- Closes the inner side of a greased gear case, carries the motor, and passes the wheel's load from case to axle block.
- Datum: the wheel axis; places are along/up, in mm.
- Axle block: 40 spigot, 6 long, at 0/0; four M12 bolts at ±36/±49.
- Gear case: from 62 to -220 along; its round recess at the axis is 104 across. It also needs locating against turning.
- Idler pin: 16 stub at -98.9/5.2.
- Motor: 70 pilot at -173.8/9.1, four M6 screws on a 90 circle; 4.6 kg, 220 long.
- Wheel load: 22 kN upward, 113 outboard of the cover's inner face.
- Nothing lower than 70 below the axis.
- 240 a year.

Three shafts have to line up through this plate, so it is milled from C45 and its spigot and all bores are cut in one set-up.

The plate is 12 mm thick. Its 40 mm bore sits on the axle block. On the other side a 103.85 mm spigot, 2 mm high, fits the case's recess. The wheel's load thus has a solid path if the joint ever slips: 22,000 / (103.85 x 1.5) = 141 MPa on the spigot, less its chamfer. Normally friction holds it: four M12 bolts at about 60 kN each give 4 x 60 x 0.15 = 36 kN.

An 8 mm dowel hole fixes the case against turning, and four M6 threads hold it. Four more take the motor. The outline follows the case, with its lowest edge 62 mm below the axis and 12 mm corner radii. Liquid sealant on the flat face closes the joint with the case. The bores for the axle block's spigot, the idler pin and the motor also open into the grease, so sealant goes round the spigot, the pin's stub and the motor's pilot too, and thread locker on the motor's screws.

The part in CadQuery (millimetres):

```python
"""Gear cover. Closes the greased gear case on the inner side, on liquid sealant, and carries the motor."""

import math
import cadquery as cq

MODULE = 2
SPIGOT_D = 40
AXLE_BOLTS = (72, 98)
COVER_T = 12
COVER_SPIGOT_H = 2
CASE_HALF, CASE_NECK, CASE_REACH, CASE_TOP, CASE_BOTTOM, CASE_RAMP, CASE_R = 62, 59, 220, 72, -57, 20, 12
CASE_SCREWS, CASE_DOWEL, DOWEL_D = ((-208, 60), (-208, -45), (-140, 60), (-140, -45)), (-174, -38), 8
SMALL_PRESS = 0.02
PINION_TEETH = 24
IDLER_TEETH = 51
GEAR_TEETH = 48
TRAIN_ANGLE = 177
GEAR_ROOM = 2
IDLER_STUB = 16
COVER_SPIGOT_D = MODULE * (GEAR_TEETH + 2) + 2 * GEAR_ROOM
MOTOR_PILOT = 70
MOTOR_PCD = 90
CLEAR = {3: 3.4, 4: 4.5, 5: 5.5, 6: 6.6, 8: 9, 10: 11, 12: 13, 16: 17.5}
LEAD_IN = 0.5
REGISTER_PLAY = 0.15


def polar(radius, angle):
    return radius * math.cos(math.radians(angle)), radius * math.sin(math.radians(angle))


def circle_of(diameter, count, start=0):
    return [polar(diameter / 2, start + 360 * k / count) for k in range(count)]


def corners_of(length, width, x=0, y=0):
    return [(x + i * length / 2, y + j * width / 2) for i in (-1, 1) for j in (-1, 1)]


IDLER_XY = polar(MODULE * (GEAR_TEETH + IDLER_TEETH) / 2, TRAIN_ANGLE)
MOTOR_XY = polar(MODULE * (GEAR_TEETH + 2 * IDLER_TEETH + PINION_TEETH) / 2, TRAIN_ANGLE)
MOTOR_HOLES = [(MOTOR_XY[0] + x, MOTOR_XY[1] + y) for x, y in circle_of(MOTOR_PCD, 4, 45)]


def case_outline():
    knee = -CASE_HALF - CASE_RAMP
    return [(CASE_HALF, -CASE_HALF), (CASE_HALF, CASE_NECK), (-CASE_HALF, CASE_NECK), (knee, CASE_TOP), (-CASE_REACH, CASE_TOP),
            (-CASE_REACH, CASE_BOTTOM), (knee, CASE_BOTTOM), (-CASE_HALF, -CASE_HALF)]


cover = (
    cq.Workplane("XY")
    .polyline(case_outline()).close()
    .extrude(COVER_T)
    .edges("|Z").fillet(CASE_R)
    .copyWorkplane(cq.Workplane("XY"))
    .circle((COVER_SPIGOT_D - REGISTER_PLAY) / 2)
    .extrude(COVER_T + COVER_SPIGOT_H)  # takes the wheel's load from the case
    .faces(">Z").edges().chamfer(LEAD_IN)
)

top = cq.Workplane("XY", origin=(0, 0, COVER_T + COVER_SPIGOT_H))
for places, diameter in (([(0, 0)], SPIGOT_D), ([MOTOR_XY], MOTOR_PILOT), ([IDLER_XY], IDLER_STUB), ([CASE_DOWEL], DOWEL_D - SMALL_PRESS),
                         (corners_of(*AXLE_BOLTS), CLEAR[12]), ([*CASE_SCREWS, *MOTOR_HOLES], 6)):
    cover = cover.copyWorkplane(top).pushPoints(places).hole(diameter)

result = cover
```
